Two support arms swing out from the sides of a tile cutter, and each turns about an upright M6 screw held by this bracket, 16,000 a year. Take as datum the midpoint between two 6.6 mm holes in the base's upright side, 42 mm apart on a level line. The side wall is flat; its top edge is 13.5 mm above that line and its lower edge 11.5 mm below. The arm's axis stands 22 mm out from the wall. The arm is a 20 mm square tube whose top face, 10.5 mm above the line, is pressed up against the bracket by a spring washer, so that friction holds it; the arm must swing through 180°. Tiles slide over the top, 18.5 mm above the line, and nothing may reach that high. A 33 kg tile can rest on the middle of one arm, which puts 165 N on the pivot. Sites are wet.

Two flat faces at right angles and a few holes make a pressing. The bracket is stamped from 3 mm S355 steel, folded once and powder coated.

The upright part lies on the base's side and spreads into two round lobes with the screw holes, 42 mm apart. Between them a horizontal ear reaches out over the arm, with a 6.2 mm hole 22 mm from the wall. The ear's underside is 10.5 mm above the screws, where the arm's top face rubs on it. Its upper side is at 13.5 mm, which leaves 5 mm for a flat screw head under the tiles.

Ear and web are 20 mm wide at the fold. With 165 N at the hole, the web sees 165 × 20.5 / 30 mm³ = 113 MPa, about a third of yield.

The inner bend radius is 3 mm, one thickness, which a cold-forming grade such as S355MC takes without cracking. The ear ends in a half circle about the pivot and so stays within the arm's width as it swings.

The part in CadQuery (millimetres):

```python
"""Bracket."""

import cadquery as cq

CLEAR_M6 = 6.6
ARM_OUT = 22
ARM_HOLE = 6.2
BRACKET_T, BRACKET_R, BRACKET_W, BRACKET_WEB, BRACKET_NECK, BRACKET_SCREW_X = 3, 3, 20, 15, 12, 21

SCREWS = [(-BRACKET_SCREW_X, 0), (BRACKET_SCREW_X, 0)]


def bracket_lobes():
    wp = cq.Workplane("XZ")
    lobes = (
        wp.rect(BRACKET_W, BRACKET_WEB).extrude(-BRACKET_T)
        .union(cq.Workplane("XZ").rect(2 * BRACKET_SCREW_X, BRACKET_NECK).extrude(-BRACKET_T))
        .union(cq.Workplane("XZ").pushPoints(SCREWS).circle(BRACKET_W / 2).extrude(-BRACKET_T))
    )
    return (
        lobes.edges("|Y")
        .filter(lambda e: abs(abs(e.Center().z) - BRACKET_NECK / 2) < 0.01)
        .fillet(1.2)
        .faces("<Y")
        .workplane(origin=(0, 0, 0))
        .pushPoints(SCREWS)
        .hole(CLEAR_M6)
    )


ear, reach = BRACKET_WEB / 2 + BRACKET_R, ARM_OUT + BRACKET_W / 2

# The bent strip, seen from the side
strip = (
    cq.Workplane("YZ")
    .moveTo(reach, ear + BRACKET_T)
    .lineTo(BRACKET_R + BRACKET_T, ear + BRACKET_T)
    .tangentArcPoint((0, ear - BRACKET_R), relative=False)
    .lineTo(0, 0)
    .lineTo(BRACKET_T, 0)
    .lineTo(BRACKET_T, ear - BRACKET_R)
    .tangentArcPoint((BRACKET_T + BRACKET_R, ear), relative=False)
    .lineTo(reach, ear)
    .close()
    .extrude(BRACKET_W / 2, both=True)
)

# The ear's round end and its hole, seen from above
arm = (
    cq.Workplane("XY")
    .slot2D(2 * ARM_OUT + BRACKET_W, BRACKET_W, 90)
    .moveTo(0, ARM_OUT)
    .circle(ARM_HOLE / 2)
    .extrude(ear + BRACKET_T)
)

result = strip.intersect(arm).union(bracket_lobes())
```
